In a weld head, each needle hangs on two vertical 8 mm posts, 24 mm apart front to back, with M4 threads in their top ends. The yoke joins them. A spring stands on it midway between the posts, 11 mm in outside diameter, and pushes down with up to 80 N. When the needle is free, the yoke rests on the head body, level with the post ends. That surface and the spring's axis are the datum.

The needle can rise 5 mm. An inductive switch with a range of 2.5 mm must see the yoke once it has risen 2. The switch looks sideways at it from 8.5 mm beside the axis. Its sensing point is 13 above the datum and 13 behind the axis.

Room: 17 behind the axis, 22 in front, 10 on the side away from the switch, 30 high. Yearly: 400.

The switch settles the outline. A width of 14 brings the yoke's side to 1.5 mm from it, inside the 2.5 range. A height of 11 puts the top edge 2 mm below the sensing point, so a lift of 2 covers it. The length of 33 reaches 16.5 behind the axis, 3.5 past the sensing point.

The switch's range holds for steel and shrinks for aluminium or brass, so the yoke is S235, milled from flat bar and blackened.

Two 4.5 mm holes, 24 apart, take the screws into the posts. A pocket 11.5 wide and 5 deep keeps the spring centred. Below it 6 mm remain. Even that floor alone, 14 wide, sees only 80 x 24 / 4 / 84 = 6 MPa, so strength decides nothing here.

The model, in CadQuery:

```python
"""Yoke."""

import cadquery as cq

SIDES = (-1, 1)
CLEAR = {3: 3.4, 4: 4.5, 5: 5.5, 6: 6.6, 8: 9}
GUIDE_Y = 12
YOKE, SPRING_SEAT = (14, 33, 11), (11.5, 5)

t = YOKE[2]
result = (
    cq.Workplane("XY")
    .box(*YOKE, centered=(True, True, False))
    .edges("|Z")
    .fillet(2)
    .faces(">Z")
    .workplane(origin=(0, 0, t))
    .pushPoints([(0, s * GUIDE_Y) for s in SIDES])
    .hole(CLEAR[4])
    .faces(">Z")
    .workplane(origin=(0, 0, t))
    .hole(*SPRING_SEAT)
)
```
